- Grips one blade, 4 x 2 mm, of a C14 plug and passes 10 A to a copper rail. The same contact serves line, neutral and earth.
- Datum (mm): blade's axis, x along its 4 mm width, y across its thickness; depth behind the outlet's face.
- Moulded pocket: 4.8 x 4.8 from 1.5 to 13.5 deep, then x -3.5 to 4.1 by 4.3, down to 19.5.
- A plate closes the pocket from 19.5 to 21.5 deep; its slot runs from x -3.5 to 6.1, 0.9 wide, at y 1.8.
- Rail: 0.8 thick, square to x, at x 2 or 4.5 depending on the pole. Its slot, 1 wide at y 1.8, runs from 25.5 to 28.5 deep; soldered.
- Three contacts together hold a plug with 10 to 50 N: 3.3 to 16.7 N each.
- 540,000 a year.

A good spring that also conducts and solders is needed in very large numbers, so I stamp it from 0.6 mm phosphor bronze in a progressive die and tin it.

Two leaves, 4.4 mm wide, close to about 1.4 mm, and the blade spreads each by some 0.3 mm. I estimate 10 N a leaf, to be tested. With friction of 0.17 to 0.45 that drags the blade with 3.4 to 9 N. Flared lips, 5.4 mm behind the face, lead the blade in.

A spine joins the leaves on one side, and short wings stand out on the other. Both are 6 mm deep and fill the pocket between its shoulder and the plate, so plugging doesn't load the solder.

The tail widens to 9.4 mm behind the spine, so that one shape meets the rail in either position. At its narrowest, 5.6 x 0.6 mm, it carries 3 A/mm².

The model, in CadQuery:

```python
"""Contact. Two leaves on a spine. z = 0 lies 1.5 mm behind the outlet's face, and +z points out of the outlet."""

from math import cos, radians, sin
import cadquery as cq

BANK_D = 18
BACK_T = 2
BACK_Y = BANK_D + BACK_T
STRIP, STRIP_R = 0.6, 1.2  # sheet and inside bend radius
LEAF_W, LEAF_Y = 4.4, 1.8  # width, and middle plane from the blade's
LEAF_ROOT, LEAF_ARM, LEAF_LEAN = 11, 5.7, 8.5  # the leaves close to 1.4 and press a blade of 2 with 10 N each
LIP, LIP_FLARE = 1.5, 25  # the lips end 5.4 behind the face
SPINE_L, WING = 6, 1.2  # spine and wings are shut in between the pocket's shoulder and the plate
SPINE_X, WING_X = LEAF_W / 2 + STRIP_R + STRIP, -LEAF_W / 2 - WING
TAIL, FLAG_X, FLAG_L = 7, 6, 7.5  # the tail stands out of the plate, and widens toward the spine


def beside(point, before, after, side):
    """Corner of the strip's face beside a point of its middle line, between two slopes from Z."""
    middle = radians((before + after) / 2)
    reach = side * STRIP / 2 / cos(radians((after - before) / 2))
    return point[0] + reach * cos(middle), point[1] - reach * sin(middle)


root = (LEAF_Y, -LEAF_ROOT)
crest = (root[0] - LEAF_ARM * sin(radians(LEAF_LEAN)), root[1] + LEAF_ARM * cos(radians(LEAF_LEAN)))
tip = (crest[0] + LIP * sin(radians(LIP_FLARE)), crest[1] + LIP * cos(radians(LIP_FLARE)))
middle_line = [
    ((LEAF_Y, -BANK_D), 0, 0),
    (root, 0, -LEAF_LEAN),
    (crest, -LEAF_LEAN, LIP_FLARE),
    (tip, LIP_FLARE, LIP_FLARE),
]
inner = [beside(*corner, -1) for corner in middle_line]
outer = [beside(*corner, 1) for corner in middle_line]

leaf = cq.Workplane("YZ").polyline(inner + outer[::-1]).close().extrude(LEAF_W / 2, both=True)
for (y, z), radius in (
    (inner[1], STRIP_R),
    (outer[1], STRIP_R + STRIP),
    (inner[2], STRIP_R + STRIP),
    (outer[2], STRIP_R),
):
    leaf = leaf.edges("|X").edges(cq.selectors.NearestToPointSelector((0, y, z))).fillet(radius)

spine_plane = cq.Workplane("XY", origin=(WING_X, 0, -BANK_D))
spine = (
    spine_plane.box(SPINE_X - WING_X, 2 * LEAF_Y + STRIP, SPINE_L, centered=(False, True, False))
    .edges("|Z and >X")
    .fillet(STRIP_R + STRIP)
)
hollow = (
    spine_plane.box(SPINE_X - WING_X - STRIP, 2 * LEAF_Y - STRIP, SPINE_L, centered=(False, True, False))
    .edges("|Z and >X")
    .fillet(STRIP_R)
)
spine = spine.cut(hollow)

tail_plane = cq.Workplane("XY", origin=(WING_X, LEAF_Y, -BACK_Y - TAIL))
tail = tail_plane.box(LEAF_W + WING, STRIP, BACK_T + TAIL, centered=(False, True, False))
flag = tail_plane.box(FLAG_X - WING_X, STRIP, FLAG_L, centered=(False, True, False))

result = spine.union(leaf).union(leaf.mirror("XZ")).union(tail).union(flag)
```
